- Job: the flexible toothed cup of a 60:1 harmonic reducer. It carries torque from a fixed tooth ring to the output flange. Heights start at the flange's seat.
- Output flange: flat seat 26 mm across inside a rim 1 mm high, with an 11 mm bore, six M4 threads on 17 mm, and three 2.5 mm spring pins on 15.2 mm, in line with gaps between the threads.
- A plate clamps the cup from inside, flat to 22.9 mm diameter. Its 10.99 mm spigot passes through the cup into the flange's bore and centres the cup.
- Fixed ring: 122 teeth, module 0.3, from 17.5 to 23.5 mm; 35.47 mm across tips, 36.25 mm across roots; gaps 0.63 mm wide at the tips, 0.20 mm at the roots. Below it the room is 38 mm across.
- Flexible bearing: 33.896 mm outside with 0.3 mm edge chamfers, centred at 20.3 mm, slides in and lifts the rim 0.29 mm at two opposite points.
- Torque: 7.8 Nm rated, 23 Nm repeated, 54 Nm momentary. Input up to 3,000 rpm, two flexings a turn.
- Runs in grease.

The rim flexes 6,000 times a minute, so fatigue governs. I use 42CrMo4 toughened to 42 HRC before turning; quenching a finished thin wall could distort it. The bearing seat is ground, and the 120 teeth are hobbed last.

Under the teeth the rim is 0.34 mm, which bends to 206,000 × 3 × 0.29 / 17.1² × 0.17 = 104 MPa before the roots raise it. Wide gaps with 0.11 mm root fillets limit that rise. The margin at 23 Nm still needs a life test.

The 0.2 mm barrel sees 54,000 / (2π × 17.05² × 0.2) = 148 MPa of shear at 54 Nm. The diaphragm thins from 0.25 to 0.15 mm outward, because the shear force falls as the radius grows.

Lifting makes the cup flare, so each tooth flank tapers by 0.25° toward the mouth. A 2 mm ramp lets the teeth run out into the barrel. The boss is 2.4 mm thick, with clearance holes for the screws and tight ones for the pins. A small cone at the mouth leads the bearing in.

The part in build123d (millimetres):

```python
"""Flexspline. The toothed cup, round as it is made; the wave generator springs its rim oval, and so lifts its teeth into the ring's on the long axis."""

from math import acos, cos, degrees, pi, radians, sin, tan
from build123d import *

EDGE = 0.3  # chamfer on the boss and its bore
FINE_EDGE = 0.15  # chamfer at the mouths of the pin holes
CLEARANCE = {2.5: 2.9, 3: 3.4, 4: 4.5}  # ISO 273 medium holes
MODULE = 0.3
CUP_TEETH = 120
PRESSURE_ANGLE, HOB_DEDENDUM = 25, 1.25
TOOTH_W, TOOTH_H, RIM_T = 6, 0.42, 0.34  # the cup's teeth and the rim under them
THINNING, ROOT_FILLET = 0.12, 0.11  # wide, rounded gaps keep the roots' bending stress low; the ring's teeth are as much thicker
LEAD_ANGLE = 0.25  # on each flank: the cup's teeth thin toward its mouth, so they bear along their length when it flares
BARREL_L = 10.5
FLANGE_T = 7
PILOT_H = 2
FLANGE_FRONT = BARREL_L + FLANGE_T
HOUSING_L = FLANGE_FRONT + PILOT_H
SEAL_HALF_L, HOUSING_HALF_L = 5.5, 6.5
CENTRE_D = 11  # H7 bore for the clamp plate's spigot, which centres the cup
CUP_PCD = 17
CUP_SCREWS = 6
CUP_M = 4
PIN_PCD = 15.2
PINS = 3
PIN_D = 2.5
CUP_SCREW_TURN = 180 / CUP_SCREWS
CUP_WALL, CUP_CORNER = 0.2, 0.8
DIAPHRAGM_T, DIAPHRAGM_RIM_T = 0.25, 0.15  # it thins outward, for an even stress in bending and in torsion
BOSS_D, BOSS_T, BOSS_FILLET = 23, 2.4, 0.8
BAND_RAMP, TOOTH_END = 2, 0.15  # the teeth run out into the barrel, and are chamfered at the mouth
MOUTH_LEAD, MOUTH_LEAD_L = 0.12, 0.4  # with the race's chamfer, a lead-in of 0.42 for the oval's lift
WAVE_D = 33.896
WAVE_SLIP = 0.01
CUP_BORE = WAVE_D + WAVE_SLIP
CUP_ROOT_R = CUP_BORE / 2 + RIM_T
CUP_TIP_R = CUP_ROOT_R + TOOTH_H
SHIFT = CUP_ROOT_R / MODULE + HOB_DEDENDUM - CUP_TEETH / 2
LEAD = tan(radians(LEAD_ANGLE))
RAMP_THINNING = THINNING - 2 * LEAD * (TOOTH_W / 2 + BAND_RAMP)  # at the foot of the ramp; THINNING holds at mid-band
SEAL_HALF_AT = 4.5
CUP_AT = 12.5
ROLLER_AT = SEAL_HALF_AT + SEAL_HALF_L
HOUSING_AT = ROLLER_AT + HOUSING_HALF_L
RIM_AT = HOUSING_AT + HOUSING_L
CUP_L = RIM_AT - CUP_AT


def polar(radius, angle):
    return radius * cos(radians(angle)), radius * sin(radians(angle))


def half_tooth(r, thinning):
    """Half the thickness of the cup's involute tooth, along the circle of radius r."""
    pitch_r, pressure = MODULE * CUP_TEETH / 2, radians(PRESSURE_ANGLE)
    thickness = MODULE * (pi / 2 + 2 * SHIFT * tan(pressure)) - thinning
    roll = acos(pitch_r * cos(pressure) / r)
    return r * (thickness / (2 * pitch_r) + tan(pressure) - pressure - tan(roll) + roll)


def cup_gap():
    """One gap between the cup's teeth at the foot of the ramp, on +X and open past the tips."""
    flank = [polar(r, 180 / CUP_TEETH - degrees(half_tooth(r, RAMP_THINNING) / r)) for r in (CUP_ROOT_R, CUP_ROOT_R + TOOTH_H / 2, CUP_TIP_R + TOOTH_H / 4)]
    other = [(x, -y) for x, y in flank]
    with BuildSketch() as gap:
        with BuildLine():
            ThreePointArc(*flank)
            Line(flank[-1], other[-1])
            ThreePointArc(*other)
            Line(other[0], flank[0])
        make_face()
        fillet(corners_at(gap, flank[0], other[0]), ROOT_FILLET)
    return gap.sketch


def corners_at(sketch, *points):
    return [v for v in sketch.vertices() if any(abs(v.X - x) + abs(v.Y - y) < 1e-6 for x, y in points)]


def diaphragm_back():
    """The corners of the diaphragm's outer face, at the boss and at the barrel."""
    return (BOSS_D / 2, BOSS_T - DIAPHRAGM_T), (CUP_BORE / 2 + CUP_WALL, BOSS_T - DIAPHRAGM_RIM_T)


centre, boss, bore = CENTRE_D / 2, BOSS_D / 2, CUP_BORE / 2
barrel, band_at = bore + CUP_WALL, CUP_L - TOOTH_W
at_boss, at_barrel = diaphragm_back()
gap = cup_gap()
with BuildPart() as cut:
    for hand in (1, -1):
        extrude(gap, amount=BAND_RAMP + TOOTH_W + EDGE, dir=(0, hand * LEAD, 1))
with BuildPart() as cup:
    with BuildSketch(Plane.XZ) as section:
        Polygon((centre, 0), (boss, 0), at_boss, at_barrel, (barrel, band_at - BAND_RAMP), (CUP_TIP_R, band_at), (CUP_TIP_R, CUP_L),
                (bore + MOUTH_LEAD, CUP_L), (bore, CUP_L - MOUTH_LEAD_L), (bore, BOSS_T), (centre, BOSS_T), align=None)
        fillet(corners_at(section, at_boss), BOSS_FILLET)
        fillet(corners_at(section, at_barrel), CUP_CORNER + CUP_WALL)
        fillet(corners_at(section, (bore, BOSS_T)), CUP_CORNER)
        chamfer(corners_at(section, (centre, 0), (centre, BOSS_T), (boss, 0)), EDGE)
        chamfer(corners_at(section, (CUP_TIP_R, CUP_L)), TOOTH_END)
    revolve(axis=Axis.Z)
    with PolarLocations(CUP_PCD / 2, CUP_SCREWS, CUP_SCREW_TURN):
        Hole(CLEARANCE[CUP_M] / 2)
    with Locations((0, 0, BOSS_T)), PolarLocations(PIN_PCD / 2, PINS):
        CounterSinkHole(PIN_D / 2, PIN_D / 2 + FINE_EDGE, BOSS_T, 90)
    with Locations((0, 0, band_at - BAND_RAMP)), PolarLocations(0, CUP_TEETH, 180 / CUP_TEETH):
        add(cut.part, mode=Mode.SUBTRACT)

result = cup.part
```
